- Turning floor of a small robot's turret. Datum: turning axis and underside; millimetres ahead, left or right.
- Hub below: 56 mm spigot, 3 high; seven M6 threads at 45° steps on a 104 circle. The eighth place, at the right, has a 24 cable hole 42 from the axis.
- A fixed housing, 200 diameter, lies 1 mm below.
- Two side plates with M6 threads underneath, 127 and 103 ahead, 71 left and right; M6 screws also come down 39 ahead, 54 left and right. 6 mm dowels: 115 ahead, 71 left and right; 60 ahead, 71 left.
- Two motor brackets: M5 threads 8.5 ahead and 39.5 behind, 150 and 163 left and right. They slide fore and aft, 4 in all.
- A sensor below: M3, 104.5 and 123.5 ahead. Its 3 mm lead comes up through the deck 114 ahead, 4 right.
- An earth lug on top: M4, 72 behind, 40 right, on bare metal.
- Peak 110 N·m about the axis.
- 300 yearly.

Side plates and motor brackets stand on one plane, so the deck is a single plate of 6061-T6, 12 mm thick, with its outline routed. A 107 mm radius disc covers the hub, a front part carries the side plates, and wings reach 185 mm to each side under the motors.

Seven sunk M6 screws hold it to the hub. At peak torque each takes 110 / 0.052 / 7 = 302 N sideways. The heads go 6.5 mm deep and leave 5.5 mm of plate below them.

The bracket screws come from below in slots with sunk tracks, so their heads stay inside the plate. The outer slots are only 5.1 mm wide: they guide the bracket straight, while the inner ones at 5.5 mm leave play. Dowel holes are reamed 0.02 mm under size, so the pins stay in the deck when a side plate is lifted off.

The deck is anodised black all over, and that layer insulates, so the earth lug does not yet sit on bare metal. A 10 mm spot round its screw hole must be masked before anodising, or milled clean after it.

The part in CadQuery (millimetres):

```python
"""Deck. Ahead is -X, right is +Y, and the underside lies at z = 0."""

from math import hypot
import cadquery as cq

NEAR, FAR = -1, 1  # the shoulder drive lies on -Y, the forearm drive on +Y
SIDES = (NEAR, FAR)
LEAD = 0.4  # lead-in of bores, spigots and shaft ends
CLEAR = {5: 5.5, 6: 6.6}
HEAD_ROOM = {5: (10, 6), 6: (11, 6.5)}  # counterbore: diameter, depth


def corners(x, y, centre=(0, 0)):
    return [(centre[0] + a * x, centre[1] + b * y) for a, b in ((1, 1), (-1, 1), (-1, -1), (1, -1))]


DECK_T = 12
DOWEL_PRESS = 0.02  # a dowel's hole is reamed so much under
HUB_SPIGOT = 56
DECK_SCREWS = (52, 135, 270, 7)  # radius, start, sweep, count; the cables take the eighth place
CABLE_HOLE, CABLE_HOLE_D, CABLE_EDGE = (0, 42), 24, 1
SENSOR_SCREWS = [(-123.5, 0), (-104.5, 0)]
SENSOR_HOLE = (-114, 4)
DECK_FRONT, DECK_Y, DECK_R, WING_X, WING_Y = -143, 92, 107, (-31, 59), 185
EARTH_SCREW = (72, 40)
CHEEK_Y = 63
CHEEK_T = 16
CHEEK_OUT = CHEEK_Y + CHEEK_T
CHEEK_BOLTS, SOLE_BOLT = [(-127, 71), (-103, 71)], (-39, 54)
CHEEK_DOWEL_D = 6
ROUND_DOWEL, SLOT_DOWELS = (-115, -71), {NEAR: (-60, -71), FAR: (-115, 71)}
MOTOR_X = 15.5
REDUCER_L = 98
DRIVE_Y = CHEEK_OUT + REDUCER_L
BRACKET_BOLTS = corners(24, 6.5, (0, -20.5))
BRACKET_TRAVEL = 4
GUIDE_SLOT_W = 5.1


def sided(points, side):
    return [(x, side * y) for x, y in points]


def plate(x0, x1, y):
    """A plate from x0 to x1 and from -y to y, with rounded corners."""
    return cq.Workplane("XY").center((x0 + x1) / 2, 0).rect(x1 - x0, 2 * y).extrude(DECK_T).edges("|Z").fillet(3)


def top(body):
    return body.faces(">Z").workplane(origin=(0, 0, 0))


def underside(body):
    return body.faces("<Z").workplane(origin=(0, 0, 0))


BRACKET_SLOTS = [(MOTOR_X + x, s * (DRIVE_Y + y)) for s in SIDES for x, y in BRACKET_BOLTS]
GUIDE_SLOTS = [p for p in BRACKET_SLOTS if abs(p[1]) == max(y for _, y in BRACKET_SLOTS)]  # the outer ones are narrow, and keep the pulleys square
DECK_BOLTS, DECK_SOLE_BOLTS = ([p for s in SIDES for p in sided(points, s)] for points in (CHEEK_BOLTS, [SOLE_BOLT]))
DECK_DOWELS = [ROUND_DOWEL, *SLOT_DOWELS.values()]

# the hollow corners lie where the disc meets the plates
deck = (
    plate(DECK_FRONT, 0, DECK_Y)
    .union(plate(*WING_X, WING_Y))
    .union(cq.Workplane("XY").circle(DECK_R).extrude(DECK_T))
    .edges("|Z")
    .filter(lambda e: abs(hypot(e.Center().x, e.Center().y) - DECK_R) < 0.01 and abs(e.Center().y) > 1)
    .fillet(6)
)

deck = top(deck).hole(HUB_SPIGOT)
deck = deck.edges(cq.selectors.NearestToPointSelector((0, 0, 0))).chamfer(LEAD)
deck = top(deck).polarArray(*DECK_SCREWS).cboreHole(CLEAR[6], *HEAD_ROOM[6])
deck = underside(deck).pushPoints(DECK_BOLTS).cboreHole(CLEAR[6], *HEAD_ROOM[6])
deck = top(deck).pushPoints([CABLE_HOLE]).hole(CABLE_HOLE_D)
deck = deck.edges(cq.selectors.NearestToPointSelector((*CABLE_HOLE, DECK_T))).chamfer(CABLE_EDGE)

for points, d in (([SENSOR_HOLE], 5), (DECK_DOWELS, CHEEK_DOWEL_D - DOWEL_PRESS), (DECK_SOLE_BOLTS, 6), (SENSOR_SCREWS, 3), ([EARTH_SCREW], 4)):
    deck = top(deck).pushPoints(points).hole(d)

# the brackets slide to tension the belts
for points, w in ((GUIDE_SLOTS, GUIDE_SLOT_W), ([p for p in BRACKET_SLOTS if p not in GUIDE_SLOTS], CLEAR[5])):
    deck = top(deck).pushPoints(points).slot2D(BRACKET_TRAVEL + w, w).cutThruAll()
head_d, head_depth = HEAD_ROOM[5]
deck = underside(deck).pushPoints(BRACKET_SLOTS).slot2D(BRACKET_TRAVEL + head_d, head_d).cutBlind(-head_depth)

result = deck
```
